- Purpose: turn a potentiometer's rotor with a servo's output shaft, through 94 degrees each way, without lost motion. The shaft stands above the rotor, nominally on the same axis.
- All heights from the rotor's top face.
- Rotor: D-shaped hole, 3 mm across, flat 1 mm from the axis, 4 mm deep.
- Shaft: end face at 1.0 mm. A round-ended slot 3.2 x 1.6 mm goes up to 2.8 mm, its centre 0.3 mm off the axis, across the slot.
- With the shaft at neutral and the sensor at mid track, seen from above with the rotor's flat at 3 o'clock: the slot runs from 9 to 3 o'clock, and its centre is offset towards 12.
- The shaft may move 0.1 mm endways, and its axis may lie slightly off the rotor's.
- It is fitted by finger from below, and must go in one way only so that the sensor sits at mid track.
- Load: the rotor's friction. Warm, some grease.
- Quantity: 1,500 a year.

Lost motion here is an error in the servo's angle, yet the part must go in by finger. Close tolerances would make it either loose or stiff, so crush ribs take up the play. Acetal is injection moulded for this: it slides, gives a little, and gets its ribs free with the shape.

The D-stem is 3 mm long and 0.1 mm under the size of its hole. Four ribs, two on the flat and two behind, bite 0.05 mm. The tang is 1.5 mm thick in the 1.6 mm slot, with two ribs on each side that bite as much.

The tang is 0.4 mm shorter than the slot, so it can shift along it when the axes don't quite agree. Across the slot it can't: any offset comes to lie that way somewhere in the 188 degrees of turn, and there the ribs' give and the rotor's own play must take it up. It sits 0.3 mm off centre like the slot, and with the flat this allows one position only.

Between them is a collar 4.8 mm across and 0.8 mm thick. It leaves 0.2 mm to the shaft, and so does the tang's tip, more than the end play. The mould parts at the collar's top.

The part in CadQuery (millimetres):

```python
"""Sensor coupler."""

import math
import cadquery as cq

LEAD_IN = 0.3
SLOT_L = 3.2
SLOT_W = 1.6
SLOT_Y = 0.3
STEM_D, STEM_FLAT, STEM_L, COLLAR_D, COLLAR_T, TANG_H, KEY_PLAY, TANG_SHIFT = 3, 1, 3, 4.8, 0.8, 1.8, 0.1, 0.4
CRUSH_R, CRUSH_BITE, CRUSH_TIP, CRUSH_PITCH = 0.25, 0.05, 0.3, 1  # ribs that take up the coupler's play


def polar(r, angle):
    return (r * math.cos(angle), r * math.sin(angle))


def d_section(play):
    r, flat_x = (STEM_D - play) / 2, STEM_FLAT - play / 2
    half_chord = math.sqrt(r**2 - flat_x**2)
    return (
        cq.Workplane("XY")
        .moveTo(flat_x, half_chord)
        .threePointArc((-r, 0), (flat_x, -half_chord))
        .close()
    )


def crush_rib(length):
    """Stands on the collar, and ends in a point short of the lead-in."""
    straight = length - LEAD_IN - CRUSH_TIP
    return (
        cq.Workplane("XZ")
        .polyline([
            (0, 0),
            (CRUSH_R, 0),
            (CRUSH_R, straight),
            (CRUSH_BITE, straight + CRUSH_TIP),
            (0, straight + CRUSH_TIP),
        ])
        .close()
        .revolve(360, (0, 0, 0), (0, 1, 0))
    )


inset = CRUSH_R - CRUSH_BITE
tang_rib = crush_rib(TANG_H).val()
stem_rib = crush_rib(STEM_L).rotate((0, 0, 0), (1, 0, 0), 180).val()

collar = cq.Workplane("XY").circle(COLLAR_D / 2).extrude(COLLAR_T)
stem = d_section(KEY_PLAY).extrude(-STEM_L)  # keyed in the potentiometer
tang = (
    cq.Workplane("XY", origin=(0, SLOT_Y, COLLAR_T))
    .slot2D(SLOT_L - TANG_SHIFT, SLOT_W - KEY_PLAY)  # the tang can shift along the shaft's slot
    .extrude(TANG_H)
)
coupler = collar.union(stem).union(tang).edges("<Z or >Z").chamfer(LEAD_IN)

# crush ribs: two on each side of the tang, two on the stem's flat and two behind it
tang_ribs = (
    cq.Workplane("XY", origin=(0, SLOT_Y, COLLAR_T))
    .rarray(CRUSH_PITCH, SLOT_W - 2 * inset, 2, 2)
    .eachpoint(lambda loc: tang_rib.moved(loc), True)
)
flat = [(STEM_FLAT - inset, side * CRUSH_PITCH / 2) for side in (-1, 1)]
back = [polar(STEM_D / 2 - inset, math.radians(angle)) for angle in (135, 225)]
stem_ribs = (
    cq.Workplane("XY")
    .pushPoints(flat + back)
    .eachpoint(lambda loc: stem_rib.moved(loc), True)
)

result = coupler.union(tang_ribs).union(stem_ribs)
```
